A link is needed between two bought rod ends, to join a robot's wheel to the steering's central arm in front, or to a fixed anchor at the rear. Measured from one ball's centre, the other is 184 mm away, and this must adjust by a few millimetres to set the toe. Each rod end has a male right-hand M8 thread that starts 17 mm and ends 42 mm from its ball, a housing of 12 mm radius, and a 4 mm jam nut, 13 mm across flats. If one wheel is blocked, the servo can put 2.3 kN along the link, in push or pull. It works in road splash. The yearly need is 40.

Hexagon bar gives spanner flats along the whole length for nothing. I take 13 mm across flats, so the jam nuts' spanner fits the rod too. Free-cutting steel suits a piece that is only sawn and tapped, and zinc plating protects it.

At 128 mm long, the rod ends 28 mm short of each ball. That leaves 11 mm of open thread for the nut and for adjustment. The shanks enter 14 mm, and the threads are 20 mm deep, so each can still go 6 mm further in. With right-hand threads at both ends, toe is set by taking one end off and turning its rod end.

Round the M8 thread about 96 mm² of steel remains: 2,300 N gives 24 MPa.

The part in FreeCAD (millimetres):

```python
"""Tie rod. It lies along z, and its origin is the middle of its length, not a ball's centre."""

from math import cos, pi, radians, sin, tan
import FreeCAD as App
import Part
from FreeCAD import Vector

PITCH = {3: 0.5, 4: 0.7, 5: 0.8, 6: 1, 8: 1.25, 10: 1.5}
TAP_RUN_OUT = 3  # pitches that a blind hole is drilled past its thread
KINGPIN_X = 220
ACKERMANN = 22
PITMAN_X = 14
ROD_END_REACH = 28
TIE_AF, TIE_TAP = 13, 20  # right-hand threads at both ends
TIE_L = KINGPIN_X - ACKERMANN - PITMAN_X - 2 * ROD_END_REACH
SIDES = (1, -1)
Z = Vector(0, 0, 1)


def blind_hole(d, depth, drill, drilled):
    """The room of a tapped or reamed hole that runs down from z = 0, with its pilot and the drill's point."""
    point = drill / 2 * tan(radians(31))
    bore = Part.makeCylinder(d / 2, depth, Vector(0, 0, -depth))
    pilot = Part.makeCylinder(drill / 2, drilled - depth, Vector(0, 0, -drilled))
    tip = Part.makeCone(0, drill / 2, point, Vector(0, 0, -drilled - point))
    return bore.multiFuse([pilot, tip]).removeSplitter()


def tapped(d, depth):
    return blind_hole(d, depth, round(d - PITCH[d], 1), depth + TAP_RUN_OUT * PITCH[d])


def aim(point, way):
    """A place whose z axis points along way."""
    return App.Placement(point, App.Rotation(Z, way))


corner = TIE_AF / 2 / cos(pi / 6)
points = [Vector(corner * cos(i * pi / 3), corner * sin(i * pi / 3), -TIE_L / 2) for i in range(6)]
hexagon = Part.Face(Part.makePolygon(points + points[:1]))
rod = hexagon.extrude(Vector(0, 0, TIE_L))
for s in SIDES:
    place = aim(Vector(0, 0, s * TIE_L / 2), Vector(0, 0, s))
    rod = rod.cut(tapped(8, TIE_TAP).transformed(place.toMatrix()))

result = rod
Part.show(result)
```
